- Joins a bought wheel to a driven axle on a 19 kg rover.
- Datum: outer face of the axle's collar, which is 16 mm across.
- Axle: 12 mm, ending 39 out, with an M5 thread in its end for a screw and a 20 mm cap. A 4 x 4 x 20 key with round ends starts 3 out, and its top is 7.5 from the axis.
- Wheel: 22 mm bore, 6 mm plastic web, four M5 screws on a 50 mm circle. The web's inner face must lie 19 out. Ribs on the wheel leave 68 mm free across the middle.
- Torque: up to 10 N m, both ways. Radial load: up to 98 N, with 69 N sideways at the tread, 115 from the axis.
- Wet sand and grit. The wheel is taken off with hand tools.
- Eight a year.

The key carries the torque: 10 N m at a 6 mm radius is 1,670 N. On 16 mm of straight key, 1.5 mm high in the hub, that presses with 70 MPa. Aluminium 6061-T6 yields at about 275 MPa, so steel is not needed. I turn the hub from bar, ream the bore, broach the keyway right through and anodise it against wet sand.

- The flange is 64 mm across and 10 mm thick. It puts the wheel's web 19 mm from the collar and gives the M5 threads 10 mm of depth; the side load pulls 69 × 115 / 35 = 227 N on two of them.
- A 22 mm spigot carries the wheel by its bore, so the screws do not take its weight. It leaves 3.2 mm of metal over the keyway.
- The hub is 40 mm long, 1 mm more than the axle beyond its collar. The cap therefore clamps the hub and not the axle's end.

The part in FreeCAD (millimetres):

```python
"""Wheel hub."""

import math
import FreeCAD as App
import Part
from FreeCAD import Vector

T = 6
LEAD_IN = 0.5
WALL_X = 181
WALL_OUT = WALL_X + T / 2
TRACK = 490
MOUNT_W = 40
MOUNT_AT = -T - MOUNT_W
MOTOR_SHAFT_L = 21
COUPLING_L = 35
COUPLING_HUB_L = 11
COUPLING_AT = MOUNT_AT + MOTOR_SHAFT_L - COUPLING_HUB_L
AXLE_D = 12
COLLAR_L = 5
BEARING_AT = 2
BEARING_SPAN = 32
AXLE_AT = COUPLING_AT + COUPLING_L - COUPLING_HUB_L
CLIP_Z = BEARING_AT - AXLE_AT
COLLAR_Z = CLIP_Z + BEARING_SPAN
HUB_AT = AXLE_AT + COLLAR_Z + COLLAR_L
HUB_D, HUB_L, HUB_FLANGE_D, HUB_FLANGE_T, SPIGOT_D, WHEEL_PCD = 28, 40, 64, 10, 22, 50
KEY_W = 4
HUB_KEYWAY = 7.8
WHEEL_AT = TRACK / 2 - WALL_OUT
WEB_T = 6
HUB_FACE = WHEEL_AT - WEB_T / 2 - HUB_AT


def polar(radius, angle):
    return radius * math.cos(math.radians(angle)), radius * math.sin(math.radians(angle))


def ring(pcd, count=4, start=45):
    return [polar(pcd / 2, start + k * 360 / count) for k in range(count)]


def drilled(part, points, z, d, depth):
    """Holes from height z; a negative depth goes down."""
    bottom = min(z, z + depth)
    return part.cut([Part.makeCylinder(d / 2, abs(depth), Vector(x, y, bottom)) for x, y in points])


def round_edges(part, d, heights):
    """The circular edges of that diameter at those heights."""
    return [e for e in part.Edges if isinstance(e.Curve, Part.Circle) and abs(2 * e.Curve.Radius - d) < 0.01 and any(abs(e.Curve.Center.z - z) < 0.01 for z in heights)]


hub = Part.makeCylinder(HUB_D / 2, HUB_FACE)
flange = Part.makeCylinder(HUB_FLANGE_D / 2, HUB_FLANGE_T, Vector(0, 0, HUB_FACE - HUB_FLANGE_T))
spigot = Part.makeCylinder(SPIGOT_D / 2, HUB_L - HUB_FACE, Vector(0, 0, HUB_FACE))
hub = hub.multiFuse([flange, spigot]).removeSplitter()
hub = drilled(hub, [(0, 0)], 0, AXLE_D, HUB_L)
hub = hub.makeChamfer(LEAD_IN, round_edges(hub, AXLE_D, [0]) + round_edges(hub, HUB_D, [0]) + round_edges(hub, SPIGOT_D, [HUB_L]) + round_edges(hub, HUB_FLANGE_D, (HUB_FACE, HUB_FACE - HUB_FLANGE_T)))
hub = hub.cut(Part.makeBox(HUB_KEYWAY, KEY_W, HUB_L, Vector(0, -KEY_W / 2, 0)))
hub = drilled(hub, ring(WHEEL_PCD), HUB_FACE, 5, -HUB_FLANGE_T)

result = hub
Part.show(result)
```
